Flushing water has to get from a rock drill's fixed housing into its turning, hammering shank. This insert makes the crossing.

Distances are from the housing's rear face, where the insert goes in:
- Housing bore: 82 mm to a depth of 57 mm, then 80 mm. A slope 3 mm long leads into each: from 84 mm at the mouth, and from 82 mm at the step.
- The insert fills the space from 20 to 75 mm, between a stop ring and a guide.
- A water port enters the bore at 47.5 mm.
- Shank: 38 mm, with an 11 mm cross hole at 47.5 mm. It turns at 210 rpm and can move 6 mm forward, and up to 10 mm back when it recoils against its damper.
- Shank seals: two cup seals, 38 × 48 × 8 mm. Housing seals: O-rings of 3 mm cord.
- Water at 15 bar, often dirty.

Two per rig, 120 a year.

Water at 15 bar would rust a plain steel insert and spoil its seal seats, so this one is turned from 304 stainless bar and cross-drilled. It is 55 mm long and fills the space given.

Each end has a 48 × 8 mm seat for a cup seal. Between them the bore is 44 mm, which leaves a 3 mm ring of water round the shank. The shank's hole stays between the seals over the whole 16 mm of movement: its edges reach 32 and 59 mm, and the seals end at 28 and begin again at 67 mm.

Outside, a waist of 70 mm makes a second ring under the port, so the single 13 mm radial hole needn't line up with it.

The two O-ring lands differ: 82 mm at the rear and 80 mm at the front, each 0.06 mm under its bore. On the way in, the front ring passes the port while still in the wider bore. It doesn't touch the port's edge and isn't cut.

The part in FreeCAD (millimetres):

```python
"""Flushing head. z runs forward from its rear end, which lies 20 mm inside the housing's rear face."""

import FreeCAD as App
import Part
from FreeCAD import Vector

Y = Vector(0, 1, 0)
Z = Vector(0, 0, 1)


def bar(diameter, start, way, length):
    return Part.makeCylinder(diameter / 2, length, Vector(*start), way)


def turned(profile, cuts=()):
    """A round piece about z, from points (diameter, z)."""
    points = [Vector(diameter / 2, 0, z) for diameter, z in profile]
    section = Part.Face(Part.makePolygon(points + points[:1]))
    piece = section.revolve(Vector(0, 0, 0), Z, 360)
    for cut in cuts:
        piece = piece.cut(cut)
    return piece


FRONT_MOUTH = 82
FRONT_BORE = 80
FLUSHING_HEAD = 55
SHANK = 38
GROOVE_WIDTH = 4
GROOVE_DEPTH = 2.4


def ring_groove(diameter, bore, middle):
    """The points of an O-ring's groove in a diameter that runs in a bore."""
    floor = bore - 2 * GROOVE_DEPTH
    return [(diameter, middle - GROOVE_WIDTH / 2), (floor, middle - GROOVE_WIDTH / 2), (floor, middle + GROOVE_WIDTH / 2), (diameter, middle + GROOVE_WIDTH / 2)]


FLUSHING_RINGS = [(FRONT_MOUTH, 7), (FRONT_BORE, FLUSHING_HEAD - 7)]


def make_flushing_head():
    rear, outer, seat = FRONT_MOUTH - 0.06, FRONT_BORE - 0.06, SHANK + 10
    profile = [(seat, 0), (rear - 2, 0), (rear, 1), *ring_groove(rear, *FLUSHING_RINGS[0]), (rear, 14), (outer - 10, 14), (outer - 10, FLUSHING_HEAD - 14), (outer, FLUSHING_HEAD - 14), *ring_groove(outer, *FLUSHING_RINGS[1]),
               (outer, FLUSHING_HEAD - 1), (outer - 2, FLUSHING_HEAD), (seat, FLUSHING_HEAD), (seat, FLUSHING_HEAD - 8), (SHANK + 6, FLUSHING_HEAD - 8), (SHANK + 6, 8), (seat, 8)]
    return turned(profile, [bar(13, (0, FRONT_BORE, FLUSHING_HEAD / 2), -Y, FRONT_BORE)])


result = make_flushing_head()
Part.show(result)
```
